The door leaf is hollow, with skins of 1.2 mm sheet that can't hold a screw. Each of its three hinges needs something inside the leaf's edge to screw into. 600 a year.

Datum: middle of the hinge, on the leaf's edge.
- Hinge: 100 high, three countersunk M5 x 12 screws in line, at 0 and ±36. Under the heads lie 2.4 of hinge and 2.4 of skin.
- Inside, the edge is flat over a width of 32. The leaf's core begins 7.6 behind it.
- The part goes in before the leaf is closed, and can't be reached again.
- The leaf weighs 42 kg, with its centre 365 from the pins; outer hinges 1547 apart. One hinge may have to carry all the weight. A push on the wide-open door presses the top hinge on the edge with about 1.3 kN.

Threads that can never be reached again should be as strong as the screws. A standard M5 nut is 4.7 mm high, so 6 mm of stainless is ample, and it still fits the 7.6 mm behind the edge. The screws reach 7.2 mm past the skin, so every turn of the thread is used.

The pull on them is small: 412 N x 365 / 1547 is about 97 N at the top hinge. The rest is weight and pressure on the edge, which the plate spreads. It is as long as the hinge, 100 mm, and 25 wide, inside the 32 mm flat, so the glue has a full bed.

The piece is flat bar, sawn to length, with three holes drilled and tapped M5. Bar comes with the right width and thickness, so nothing else is machined. Stainless 304 doesn't corrode against the stainless skin. It is tumbled to take off the saw's burrs.

The part in FreeCAD (millimetres):

```python
"""Hinge plate. z = 0 is its face against the skin, 2.4 inside the leaf's edge; z points into the leaf, and y runs along the hinge."""

import FreeCAD as App
import Part
from FreeCAD import Vector

HINGE_L = 100
HINGE_SCREWS = (-36, 0, 36)
BACKING = (6, 25)

plate = Part.makeBox(BACKING[1], HINGE_L, BACKING[0], Vector(-BACKING[1] / 2, -HINGE_L / 2, 0))
holes = [Part.makeCylinder(5 / 2, BACKING[0], Vector(0, y, 0)) for y in HINGE_SCREWS]

result = plate.cut(holes)
Part.show(result)
```
